- Side arm of a sprung frame that carries a mobile robot's two driven wheels; it holds one gearmotor and one hinge.
- Datum: the wheel's axis. Positions are given as forward, down.
- Gearhead, 56 mm across, on the inner face: 32 mm pilot, four M5 threads on a 45 mm circle, at 45° to the level.
- Hinge at 217.5, 60: a flanged plain bearing, 12 mm outside, flange on the outer face. It must line up with its twin 452 mm away.
- A 25 mm square steel tube at 130, 50 butts against the inner face and joins both arms.
- A fixed upright post stands in front of the hinge, its near face 232.5 forward. The arm must clear it through the whole swing.
- Wheel load: up to 320 N upward, 32.5 mm outside the gearhead's face. About 250 N at the hinge.
- Drive torque: 10 N·m peak.
- The frame swings about 4° down and 6° up.
- 10 a year.

Gearhead, cross tube and hinge all meet one upright plane, so the arm is a single flat plate, laser-cut from 5 mm steel and welded to the tube. Upright, it is stiff against the wheel's lift. The wheel also pushes 30 mm outside the plate's middle and twists it with 320 N × 30 mm = 9.6 N·m.

The wheel end is 66 mm high, 5 mm beyond the gearhead above and below. A 32.3 mm hole centres the pilot, and four 5.5 mm holes take the screws. Round the cross tube at least 5 mm of plate is left for the weld. A slot of 68 × 26 mm opens the middle of the arm.

At the hinge, 250 N on a 12 × 5 mm seat is 4 MPa. Welding pulls the arms out of line, so the 12 mm seats are drilled and reamed in one pass through both arms of the finished frame. All outer corners are rounded with a 12 mm radius. The nose ends 13 mm in front of the hinge's axis, 2 mm short of the post; at 6° up its rounded upper corner reaches 13.5 mm, which leaves 1.5 mm.

CAD program (build123d, mm):

```python
"""Motor bracket. An arm of the swing frame, from the pivot to the gearhead. The origin is on the floor, 100 mm below the wheel's axis; x points backward and y up."""

import math
from build123d import *

TUBE = 25
CROSS_Y = 220
SWING_T = 5
SWING_TUBE_Y = -130
SWING_TUBE_Z = 50
PIVOT_Z = 40
PIVOT_R = 15
PIVOT_Y, NOSE_GAP = PIVOT_R - CROSS_Y - TUBE / 2, 2
ARM_WINDOW, ARM_WINDOW_AT, ARM_WINDOW_SLOPE = (68, 26), (-70, 71), 21
PIVOT_BUSH = (10.04, 12, 9)
AXLE_Z = 100
GEARBOX_PILOT, GEARBOX_PCD, GEARBOX_SEAT_R = (32, 3), 45, 33
CUT = Mode.SUBTRACT


def ring(diameter, angles, middle=(0, 0)):
    return [(middle[0] + diameter / 2 * math.cos(math.radians(a)), middle[1] + diameter / 2 * math.sin(math.radians(a))) for a in angles]


def holes(points, d):
    with Locations(*points):
        Circle(d / 2, mode=CUT)


GEARBOX_SCREWS = ring(GEARBOX_PCD, (45, 135, 225, 315))

nose, low, r, half = PIVOT_Y - PIVOT_R + NOSE_GAP, PIVOT_Z - PIVOT_R, GEARBOX_SEAT_R, TUBE / 2 + 7
with BuildPart() as bracket:
    with BuildSketch() as side:
        Polygon(
            (nose, low), (SWING_TUBE_Y + TUBE, SWING_TUBE_Z - half), (r, AXLE_Z - r), (r, AXLE_Z + r), (-r, AXLE_Z + r), (SWING_TUBE_Y, SWING_TUBE_Z + half), (nose, PIVOT_Z + PIVOT_R), align=None,
        )
        fillet(side.vertices(), 12)
        with Locations(ARM_WINDOW_AT):
            SlotOverall(*ARM_WINDOW, rotation=ARM_WINDOW_SLOPE, mode=CUT)
        holes([(PIVOT_Y, PIVOT_Z)], PIVOT_BUSH[1])  # H7, drilled and reamed after welding: the laser leaves it out
        holes([(0, AXLE_Z)], GEARBOX_PILOT[0] + 0.3)
        holes([(y, AXLE_Z + z) for y, z in GEARBOX_SCREWS], 5.5)
    extrude(amount=SWING_T)

result = bracket.part
```
